Behind the rear bearing of a servo motor, a small magnet turns with the shaft for a position sensor to read. This piece holds the magnet and also clamps the bearing's inner ring. Zero is the ring's rear face, distances rearward in mm.

- Inner ring: bore 15, outside 21.4. The shaft's bearing seat ends 0.3 short of its face.
- Shaft stub: 11.98 across, ending at 4.5, with an M6 stud of 304 stainless standing out to 11.0.
- Magnet: disc 10 x 2.5, magnetised across, outer face at 14.5, centred on the axis. Nothing round it may draw off its field.
- Fixed parts leave a bore of 24.9 round it. The sensor's board starts at 17.
- Tightened to 4 N m with a spanner, 8000 rpm, shaft reverses.
- 30,000 a year.

Steel that a magnet attracts would bend the field at the sensor, so the hub is 303 stainless, which also turns well. It is made from bar.

It works as a cap nut. A 12.00 socket, 5 deep, centres it on the stub with 0.02 play. The M6 thread runs from there to the magnet's pocket at 12, so the stud ends 1 mm short of the magnet.

At 4 N m the stud pulls with about 4 / (0.2 x 0.006) = 3.3 kN. The front face is 18.4 across inside its chamfer and bears on the inner ring alone, at roughly 37 MPa. The hub's full diameter of 19 leaves 2.9 mm a side to the fixed parts.

The pocket is 10.05 wide and 2.5 deep, so the magnet lies flush. It must be glued in, as it has play and 303 does not attract it. Thread locker on the stud keeps the hub tight when the shaft reverses. A hexagon, 17 across flats and 6 long, takes the spanner at the rear end, where it can be reached, and leaves 3.5 mm of wall round the magnet.

CAD program (build123d, mm):

```python
"""Encoder hub. A cap nut on the shaft's stud: it clamps the rear bearing's inner ring, and holds the magnet on the axis."""

from build123d import *

LEAD_IN = 0.3
M6 = 6
STUB_D = 12
HUB_OD = 19
HUB_L = 14.5
HUB_SOCKET_L = 5
HUB_FLATS = 17
HUB_FLATS_L = 6
TARGET_D, TARGET_T, TARGET_PLAY = 10, 2.5, 0.05  # 90 mT at the sensor, 1.3 away


def turned(points, rounds=()):
    """A (radius, z) outline revolved about Z; rounds: (index of a corner, its radius)."""
    with BuildPart() as part:
        with BuildSketch(Plane.XZ) as outline:
            Polygon(*points, align=None)
            for index, radius in rounds:
                fillet(outline.vertices().sort_by_distance((*points[index], 0))[0], radius)
        revolve(axis=Axis.Z)
    return part.part


def encoder_hub_outline():
    """Socket, thread and magnet pocket from the bearing's side on, as (radius, z)."""
    socket, pocket = STUB_D / 2, (TARGET_D + TARGET_PLAY) / 2
    return [(socket + LEAD_IN, 0), (socket, LEAD_IN), (socket, HUB_SOCKET_L), (M6 / 2, HUB_SOCKET_L),
            (M6 / 2, HUB_L - TARGET_T), (pocket, HUB_L - TARGET_T), (pocket, HUB_L - LEAD_IN), (pocket + LEAD_IN, HUB_L)]


r = HUB_OD / 2
with BuildPart() as hub:
    add(turned([*encoder_hub_outline(), (r - LEAD_IN, HUB_L), (r, HUB_L - LEAD_IN), (r, LEAD_IN), (r - LEAD_IN, 0)]))
    with BuildSketch(Plane.XY.offset(HUB_L)):
        Circle(HUB_OD)
        RegularPolygon(HUB_FLATS / 2, 6, major_radius=False, mode=Mode.SUBTRACT)
    extrude(amount=-HUB_FLATS_L, mode=Mode.SUBTRACT)

result = hub.part
```
